- Gives a rotary shaft seal its running surface, and holds the front bearing's inner ring against its shoulder.
- Shaft: seat 40.04, 14 long, then a step up to the 45 bearing journal. Call the seat's front end z 0.
- Bearing at z 14: bore 45, edge chamfer about 1. It goes on before this piece.
- Seal: fluoroelastomer lip for diameter 48, body from z 1.5 to 9.5; it is slid on from the front.
- A fixed cap with a 60 mm bore surrounds it just behind the seal.
- 6,000 rpm at most, greased lip, coolant mist and fine chips in front.
- 1,500 motors a year, one in each.

At 6,000 rpm the lip rubs at π x 0.048 x 100 = 15 m/s, with grit about. The track must be hard and fine, so it is 100Cr6, turned from tube, hardened to 58 HRC and ground.

The track can't be part of the shaft: at 48 it is larger than the 45 mm bearing bore that has to pass over. As a separate sleeve with a 40 mm bore it is shrunk on with 0.04, which also stops leaks underneath.

A plain 48 mm end would touch the bearing only on a sliver past its chamfer. So the rear end flares at 45° to a rim of 53, 1.5 long, which covers the ring properly and still clears the cap by 3.5. The track runs straight to z 10, past the seal. In front, a slim taper 1.5 long lets the lip slide on without damage.

A flat rear face would also meet the shaft's step at z 14. The bearing's ring may be up to 0.12 narrower than nominal, so the sleeve could stop on the step and leave that gap. So the rear end has a recess of 46 diameter, 0.5 deep, which clears the step, and the sleeve bears on the ring alone. It is pressed against the ring until it has cooled.

The model, in CadQuery:

```python
"""Seal sleeve."""

import cadquery as cq

LEAD_IN = 0.5
SHOULDER_Z = 0
SLEEVE_BORE = 40
SLEEVE_D = 48
SLEEVE_RIM_D, SLEEVE_RIM_L = 53, 1.5  # the front abutment of the 6209
SLEEVE_RECESS_D, SLEEVE_RECESS_L = 46, 0.5  # clears the shaft's step, so that the sleeve bears on the ring alone
FRONT_BEARING_Z = 14


def sleeve_profile():
    bore, track, rim, end = SLEEVE_BORE / 2, SLEEVE_D / 2, SLEEVE_RIM_D / 2, FRONT_BEARING_Z
    outside = [(track - 0.6, SHOULDER_Z), (track, SHOULDER_Z + 1.5), (track, end - SLEEVE_RIM_L - (rim - track)), (rim, end - SLEEVE_RIM_L), (rim, end)]
    recess, floor = SLEEVE_RECESS_D / 2, end - SLEEVE_RECESS_L
    inside = [(bore + LEAD_IN, SHOULDER_Z), (bore, SHOULDER_Z + LEAD_IN), (bore, floor - LEAD_IN), (bore + LEAD_IN, floor), (recess, floor), (recess, end)]
    return outside, inside


outside, inside = sleeve_profile()
sleeve = (
    cq.Workplane("XZ")
    .polyline(outside + inside[::-1])
    .close()
    .revolve(360, (0, 0, 0), (0, 1, 0))
)

result = sleeve
```
